Customers fix their tool to this piece, at the front of a hollow actuator rod. Measure from the rod's front face, forward positive.
- Rod: 39.86 mm outside as ground. Its mouth is 36.2 for 3 mm, then M36 x 1.5 to a depth of 18.
- A spinning screw's tip comes within 19.5 mm of the rod's face, inside the rod.
- Tool: male M16 x 2, up to 20 mm long, seating on a face at +20.
- While the tool is tightened, a spanner must hold this piece so that the torque stays out of the actuator.
- At assembly a wiper with a 39 mm lip and a 39.96 mm bushing slide on over it from the front.
- Load: 1910 N push or pull, and 100 N sideways at the tool's face.
- Indoor air and hands; 1,500 a year.

A tool thread that is used again and again wants steel, and this one is nearly all turning and threading. I use free-cutting 11SMnPb30, nickel plated against rust, worked from both sides.

The head is 39.86 mm across like the rod, so wiper and bushing pass over it. The bushing has only 0.1 mm to spare there, and a general tolerance of ±0.3 could jam it: the drawing must hold the head to 39.86 +0/-0.06, nickel included. A 2.1 mm chamfer brings its front edge down to 35.7, well inside the 39 mm lip. Four flats, 36 across, are milled 15.5 mm back and leave a full round shoulder to seat on the rod.

Behind the shoulder a 3 mm relief lets the thread finish clear of it, then M36 x 1.5 runs to 16 mm. That stays 3.5 mm off the screw's tip. The M16 thread is 21 deep. With drilling room and point the hole reaches 29.5 of the 36 mm length, so the end stays closed and the grease stays in the rod.

The model, in build123d:

```python
"""Rod end. z = 0 is the tool's face, 20 in front of the rod's face; z runs backward, into the rod."""

import math
from build123d import *

EDGE = 0.3  # broken edge
DRILL_POINT = 140
PITCH = {2: 0.4, 3: 0.5, 5: 0.8, 8: 1.25, 12: 1.75, 16: 2}
TAP_DRILL = {2: 1.6, 3: 2.5, 5: 4.2, 8: 6.8, 12: 10.2, 16: 14}
TAP_ROOM = 3  # pitches of drilled hole under a thread
ROD_SIZE, CHROME = 40, 0.02
ROD_PLAY = 0.1  # of which the bushing takes 0.04 as it is pressed in
ROD_D = ROD_SIZE - ROD_PLAY - 2 * CHROME  # as ground
ROD_THREAD = 36
NOSE_L, RELIEF_D, RELIEF_W, THREAD_START = 16, 33.6, 3, 1.2  # threaded spigot
END_L, END_FLATS, END_FLAT_L, END_CHAMFER = 20, 36, 15.5, 2.1
END_THREAD, END_THREAD_L = 16, 21


def broken(corners):
    """Corners (diameter, z) or (diameter, z, chamfer) of a turned outline, with the chamfers drawn out."""
    points = []
    for k, (d, z, *size) in enumerate(corners):
        for other in (corners[k - 1], corners[(k + 1) % len(corners)]) if size else ():
            share = size[0] / math.hypot((other[0] - d) / 2, other[1] - z)
            points.append((d + (other[0] - d) * share, z + (other[1] - z) * share))
        if not size:
            points.append((d, z))
    return points


def half_section(*corners):
    """The sketch of a turned piece, to be revolved about z."""
    with BuildSketch(Plane.XZ) as sketch:
        with BuildLine():
            Polyline([(d / 2, z) for d, z in broken(corners)], close=True)
        make_face()
    return sketch.sketch


def point_length(d):
    return d / 2 / math.tan(math.radians(DRILL_POINT / 2))


def drilled_depth(size, depth):
    return depth + TAP_ROOM * PITCH[size]


def blind_hole(d, depth, drill, floor):
    """The room of a blind hole that is drilled to its floor, then tapped or reamed; from z = 0 downward."""
    with BuildPart() as hole:
        revolve(half_section((0, 0), (d, 0), (d, -depth), (drill, -depth), (drill, -floor), (0, -floor - point_length(drill))), Axis.Z)
    return hole.part


def tapped_hole(size, depth):
    return blind_hole(size, depth, TAP_DRILL[size], drilled_depth(size, depth))


def facing(way, *points):
    """Planes at these points, on a face that looks that way."""
    return [Plane(origin=point, z_dir=way) for point in points]


tip = END_L + NOSE_L
with BuildPart() as end:
    revolve(half_section(
        (0, 0), (ROD_D, 0, END_CHAMFER), (ROD_D, END_L, EDGE), (RELIEF_D, END_L), (RELIEF_D, END_L + RELIEF_W),
        (ROD_THREAD, END_L + RELIEF_W), (ROD_THREAD, tip, THREAD_START), (0, tip)), Axis.Z)
    # Four spanner flats
    with PolarLocations(END_FLATS / 2, 4):
        Box(ROD_SIZE - END_FLATS, ROD_SIZE, END_FLAT_L, align=(Align.MIN, Align.CENTER, Align.MIN), mode=Mode.SUBTRACT)
    with Locations(facing((0, 0, -1), (0, 0, 0))):
        add(tapped_hole(END_THREAD, END_THREAD_L), mode=Mode.SUBTRACT)

result = end.part
```
